Two of these wheels, each with a soft tyre, drive a small toy. Distances are along the axle, outward from the toy's swivel axis.

- Axle: 2 mm steel, knurled under the wheel, 10 mm above the floor.
- Tyre: 20 mm outside, 15.6 mm bore, 4.4 mm wide. It is stretched on and mustn't creep off outward. Its middle belongs at 9.9 mm.
- A gear on the axle ends at 7.3 mm; a bearing rib begins at 13.3 mm.
- Load: about 22 N on the harder-loaded wheel when a child leans on the toy, and up to 35 mN·m if one wheel alone is held and the motor stalls.
- The wheel scrubs sideways at every turn.
- 200,000 a year.

The tyre does the gripping, so the wheel only has to hold it round and pass on torque. PP does that cheaply and is tough.

The rim is 16 mm across, which stretches the tyre's bore by 2.6% and so clamps it. The rim's inner edge tapers as a lead-in, and the tyre is pushed on from there until it meets a flange. The flange is 17.6 mm across, stops the tyre from walking outward, and stays 1.2 mm off the floor.

The wheel starts 7.7 mm out and its hub is 5.45 mm long. It ends 0.15 mm before the rib, so the hub also locates the axle sideways. Nearly all of that length grips the axle, through a 1.94 mm bore.

A 1.2 mm web joins the hub to a rim of about the same thickness, so the wheel cools evenly and stays round. The mould parts at the flange, away from the tyre's seat.

The model, in CadQuery:

```python
"""Drive wheel. From its inner face; the tyre stops against the flange."""

import cadquery as cq

TIGHT = 0.06  # press fits, on the diameter
AXLE_RIB_X = 13.3
SHAFT_D = 2
TYRE_W = 4.4
RIM_D = 16
WHEEL_X = 7.7
HUB_D = 4.4


def turned(points):
    """A solid of revolution through (radius, distance along the axis)."""
    return cq.Workplane("XZ").polyline(points).close().revolve(360, (0, 0), (0, 1))


def bore(z0, z1, d):
    """A shaft hole with a lead-in at each end."""
    return turned([(0, z0), (d / 2 + 0.25, z0), (d / 2, z0 + 0.3), (d / 2, z1 - 0.3), (d / 2 + 0.25, z1), (0, z1)])


WHEEL_W = AXLE_RIB_X - WHEEL_X - 0.15

rim, hub = RIM_D / 2, HUB_D / 2 + 0.2
wheel = turned([
    (0, 0), (hub, 0), (hub + 0.05, 2), (rim - 1.25, 2), (rim - 1.2, 0), (rim - 0.25, 0),
    (rim, 1.5), (rim, TYRE_W), (rim + 0.8, TYRE_W), (rim + 0.8, TYRE_W + 0.8),
    (rim - 1.2, TYRE_W + 0.8), (rim - 1.25, 3.2), (hub + 0.05, 3.2), (hub, WHEEL_W), (0, WHEEL_W),
])

result = wheel.cut(bore(0, WHEEL_W, SHAFT_D - TIGHT))
```
